Please design the insulating floor under the five supply terminals of a wall-mounted car charger. It keeps hot, live brass (400 V, 32 A) off the PC-ABS backplate and stops each terminal turning when its clamp screw is tightened to 5 Nm.

Measure x from the centreline, y up from the lower edge of the terminal housing, z from the backplate's floor.

- Terminals: 22 mm pitch, each 11 mm wide, from y 4.5 to 35, undersides at z 1.5.
- Spring leaves on their sides: lower edges at z 3.5.
- Plug-in blades: tips at z 3.0, moving between y 44.5 and 62.5 on the terminals' centrelines.
- Housing: 108 × 67 mm, screwed down from above, lower edge at z 1.5. Its outer walls are 1.5 mm thick, as are the partitions at x ±11 and ±33.
- Backplate bosses, 7 mm diameter: (±33, −5) and (0, 72).

The bay is damp, −30 to +50 °C outside. Volume: 100,000 a year.

This part sits between hot brass and a plastic that softens earlier, so it is moulded in flame-retardant PBT with 30% glass, which keeps its shape when hot.

The floor is a 1.5 mm plate with the housing's outline. Three ears with 7.4 mm holes drop over the bosses and locate it. The housing then traps it, so it needs no screws of its own.

A rim rises 1.8 mm into each chamber, 0.2 mm clear of the housing's walls. It leaves a pocket of 11.2 × 30.9 mm for the terminal. If the rim alone took the 5 Nm, the terminal's ends would press on it with about 5,000 / 30.5 = 164 N. The rim can't be higher, because its top at z 3.3 is already only 0.2 mm below the leaves.

The blade tips come down to z 3.0 and would strike that rim. A 14 × 26 mm recess around each blade's path leaves them 1.5 mm above the floor.

The back is flat, so the mould parts there.

The model, in CadQuery:

```python
"""Terminal base. The block's heat-resistant floor, which keeps live metal off the backplate. Its ears fit over the backplate's bosses. The housing's lower edge lies at y = 125.5, the backplate's floor at z = 2.5."""

import cadquery as cq

WALL = 2.5
BOSS = 7
POLES = {"PE": (0, 0), "N": (-16, 0), "L1": (16, 0), "L2": (8, -13.9), "L3": (-8, -13.9)}  # only the number and order of the names count here
PLAY = 0.2
POLE_PITCH, BLADE_Y = 22, 176
POLE_X = {pole: (k - 2) * POLE_PITCH for k, pole in enumerate(POLES)}
TERMINAL_W, TERMINAL_H, TERMINAL_L, TERMINAL_Y, TERMINAL_Z = 11, 16, 30.5, 130, 4
LEAF_W = 12
BLOCK_W = 108
BLOCK_L = 67
BLOCK_Y = 159
BLOCK_WALL = 1.5
BLOCK_SCREWS = [(x, BLOCK_Y + s * (BLOCK_L / 2 + 5)) for x, s in ((-33, -1), (33, -1), (0, 1))]  # clear of the cores' lanes beside the block


def level(z):
    return cq.Workplane("XY", origin=(0, 0, z))


def block_ears(width, z, height):
    return (
        level(z)
        .pushPoints([(x, y + (3 if y < BLOCK_Y else -3)) for x, y in BLOCK_SCREWS])
        .slot2D(6 + width, width, 90)
        .extrude(height)
    )


def chambers(z, height, inset=0):
    """One for each pole."""
    walls = (
        level(z)
        .center(0, BLOCK_Y)
        .rarray(POLE_PITCH, 1, len(POLES) - 1, 1)
        .rect(BLOCK_WALL + 2 * inset, BLOCK_L)
        .extrude(height)
    )
    return (
        level(z)
        .center(0, BLOCK_Y)
        .rect(BLOCK_W - 2 * (BLOCK_WALL + inset), BLOCK_L - 2 * (BLOCK_WALL + inset))
        .extrude(height)
        .cut(walls)
        .edges("|Z")
        .fillet(1)
    )


floor = TERMINAL_Z - WALL
base = (
    level(WALL)
    .center(0, BLOCK_Y)
    .rect(BLOCK_W, BLOCK_L)
    .extrude(floor)
    .edges("|Z")
    .fillet(2.5)
    .union(block_ears(BOSS + 4, WALL, floor))
    .cut(level(WALL).pushPoints(BLOCK_SCREWS).circle(BOSS / 2 + PLAY).extrude(floor))
)

# a rim rises into each chamber, and holds the terminal against the key's torque
rim = (TERMINAL_H - LEAF_W) / 2 - PLAY
terminals = (
    level(TERMINAL_Z)
    .pushPoints([(x, TERMINAL_Y + TERMINAL_L / 2) for x in POLE_X.values()])
    .rect(TERMINAL_W + PLAY, TERMINAL_L + 2 * PLAY)
    .extrude(rim)
)
blades = (
    level(TERMINAL_Z)
    .pushPoints([(x, BLADE_Y) for x in POLE_X.values()])
    .rect(TERMINAL_W + 3, 26)
    .extrude(rim)
)

result = base.union(chambers(TERMINAL_Z, rim, PLAY).cut(terminals).cut(blades))
```
